Where the drive shaft leaves an oil-injected airend, a cover must carry the shaft seals and hold the bearing in. Datum: the casing's end face on the shaft axis; x outward, angles from horizontal; mm.

- Casing: bore Ø90, with the bearing's outer ring ending at x=−17. Six M8 threads on R56, from −40°.
- Shaft sleeve: Ø55, ending at x=23.
- Two lip seals 55 × 72 × 8, starting at x=0 and x=14, with a drilled spacer ring between them.
- Oil that passes the first lip must return to the casing through a Ø3.5 opening at R51.25, −70°, which is under suction when running. At standstill the casing can hold 11 bar, and a Ø4 ball must then shut this way. An O-ring 7 × 1.5 seals the crossing.
- Room: Ø134; a coupling turns from x=40.
- 600 covers a year.

The lips only seal well if they run true to the shaft. The cover therefore has a spigot that fits the bearing's own Ø90 bore with 0.06 mm of play, and the spigot and the Ø72 seal bore are turned in one chucking. The blank is cast iron, because a plain stepped disc is cheap to cast and leaves little to turn off outside.

The spigot is 17 mm long and ends at the bearing's outer ring, which it keeps in place. An O-ring in a groove round it seals the casing.

The flange is Ø132 × 18 mm. At 11 bar the cover is pushed out with 1.1 × π/4 × (90² − 55²) = 4.4 kN, or 0.7 kN on each of six screws. The nose beyond it is only Ø88, so the screw heads have room.

Leaked oil leaves the space between the lips by a Ø3.5 radial drilling, tapped M6 outside for a plug. A Ø2.5 drilling leads on to a pocket for the ball. The pocket lies 1.75 mm further out than the casing's opening, so the ball cannot cover that. Suction holds the ball off this hole; pressure from the casing pushes it shut.

The part in FreeCAD (millimetres):

```python
"""Seal cover. A plugged drilling drains the room between the lips past the ball, which shuts while the stopped airend is under pressure.

The casing's end face, x = 0 in the brief, lies at x = 295 (NOSE_X) here."""

import FreeCAD as App
import Part
from FreeCAD import Vector
from math import cos, radians, sin, tan

ORIGIN, X = Vector(0, 0, 0), Vector(1, 0, 0)
CLEAR = {3: 3.4, 4: 4.5, 5: 5.5, 6: 6.6, 8: 9, 10: 11, 12: 13.5, 16: 17.5}
PITCH = {3: 0.5, 4: 0.7, 5: 0.8, 6: 1, 8: 1.25, 10: 1.5, 12: 1.75, 16: 2}
CASING_L = 285
SPIGOT_D = 135
SPIGOT_L = 10
MALE_FRONT = (50, 90, 20)
FRONT_SEAT = 258
SEAL_COVER_T = 18
SEAL_BOLT_R = 56
LIP_SEAL = (55, 72, 8)
LIP_SEAL_X = (295, 309)
RECOVERY_R, RECOVERY_ANGLE, RECOVERY_D, RECOVERY_PLUG = 53, -70, 3.5, 6  # oil that passes the first lip is drawn back into the suction port
BALL_POCKET = (4.5, 6)
BALL_SEAT_D = 2.5
POCKET_SEAL = (10, 1.15)


def polar(r, angle):
    return (r * cos(radians(angle)), r * sin(radians(angle)))


def circle_of(r, count, start=0):
    return [polar(r, start + 360 * k / count) for k in range(count)]


def route(points, radii):
    """Straight runs through the points and back to the first, with an arc of the given radius at each corner; a negative one is a chamfer."""
    ends, edges = [], []
    for k, (p, r) in enumerate(zip(points, radii)):
        if r:
            a, b = (points[k - 1] - p).normalize(), (points[(k + 1) % len(points)] - p).normalize()
            half = a.getAngle(b) / 2
            if r > 0:
                ends.append((p + a * (r / tan(half)), p + (a + b).normalize() * (r / sin(half) - r), p + b * (r / tan(half))))
            else:
                ends.append((p - a * r, p - b * r))
        else:
            ends.append((p,))
    for here, onward in zip(ends, ends[1:] + ends[:1]):
        if len(here) == 3:
            edges.append(Part.Arc(*here).toShape())
        elif len(here) == 2:
            edges.append(Part.LineSegment(*here).toShape())
        edges.append(Part.LineSegment(here[-1], onward[0]).toShape())
    return Part.Wire(edges)


def turned(profile):
    """Revolves (radius, x) or (radius, x, corner radius) about the X axis."""
    wire = route([Vector(p[1], p[0], 0) for p in profile], [p[2] if len(p) > 2 else 0 for p in profile])
    return Part.Face(wire).revolve(ORIGIN, X, 360)


def o_ring_groove(r, z):
    """In a rising outside profile, for a cord of 3."""
    return [(r, z - 2), (r - 2.4, z - 2), (r - 2.4, z + 2), (r, z + 2)]


def metric(d):
    return (d, PITCH[d])


def core(size):
    """The tap drill of a thread."""
    d, pitch = size
    return round(d - pitch + 0.01, 1) if d < 14 else round(4 * (d - pitch)) / 4


def drilling(at, along, d, depth):
    return Part.makeCylinder(d / 2, depth, at, along)


def tapped(at, along, size, length):
    return [drilling(at, along, core(size), length + 2 * size[1]), drilling(at, along, size[0], length)]


SEAL_SCREWS = circle_of(SEAL_BOLT_R, 6, RECOVERY_ANGLE + 30)
NOSE_X = CASING_L + SPIGOT_L
RECOVERY = Vector(NOSE_X, *polar(RECOVERY_R, RECOVERY_ANGLE))

SEAL_SPIGOT, SEAL_FLANGE = (MALE_FRONT[1] - 0.06, FRONT_SEAT + MALE_FRONT[2], NOSE_X), (SPIGOT_D - 3, NOSE_X, NOSE_X + SEAL_COVER_T)
SEAL_NOSE = (88, SEAL_FLANGE[2], LIP_SEAL_X[1] + LIP_SEAL[2] + 5)
LIP_ROOM_X = (sum(LIP_SEAL_X) + LIP_SEAL[2]) / 2
SEAL_COVER_HOLES = [drilling(Vector(NOSE_X, y, z), X, CLEAR[8], SEAL_COVER_T + 0.5) for y, z in SEAL_SCREWS]
SEAL_COVER_POCKETS = [drilling(RECOVERY, X, *size) for size in (POCKET_SEAL, BALL_POCKET)]
RECOVERY_MOUTH = Vector(LIP_ROOM_X, *polar(SEAL_FLANGE[0] / 2, RECOVERY_ANGLE))
INWARD = Vector(0, *polar(-1, RECOVERY_ANGLE))
RECOVERY_WAY = [*tapped(RECOVERY_MOUTH, INWARD, metric(RECOVERY_PLUG), 8),
                drilling(RECOVERY_MOUTH, INWARD, RECOVERY_D, (SEAL_FLANGE[0] - LIP_SEAL[1]) / 2 + 1),
                drilling(RECOVERY, X, BALL_SEAT_D, LIP_ROOM_X - NOSE_X)]

(spigot, start, face), (flange, _, back), (nose, _, end) = SEAL_SPIGOT, SEAL_FLANGE, SEAL_NOSE
mouth, floor = LIP_SEAL_X[0] - 5, LIP_SEAL_X[1] + LIP_SEAL[2]
cover = turned([(40, start), (spigot / 2, start, -1.5), *o_ring_groove(spigot / 2, CASING_L), (spigot / 2, face), (flange / 2, face, -0.5), (flange / 2, back, -0.5), (nose / 2, back, 2),
                (nose / 2, end, -1), (LIP_SEAL[0] / 2 + 1.5, end), (LIP_SEAL[0] / 2 + 1.5, floor), (LIP_SEAL[1] / 2, floor), (LIP_SEAL[1] / 2, mouth, -1.5), (40, mouth)])
for tool in [*SEAL_COVER_HOLES, *SEAL_COVER_POCKETS, *RECOVERY_WAY]:
    cover = cover.cut(tool)

result = cover
Part.show(result)
```
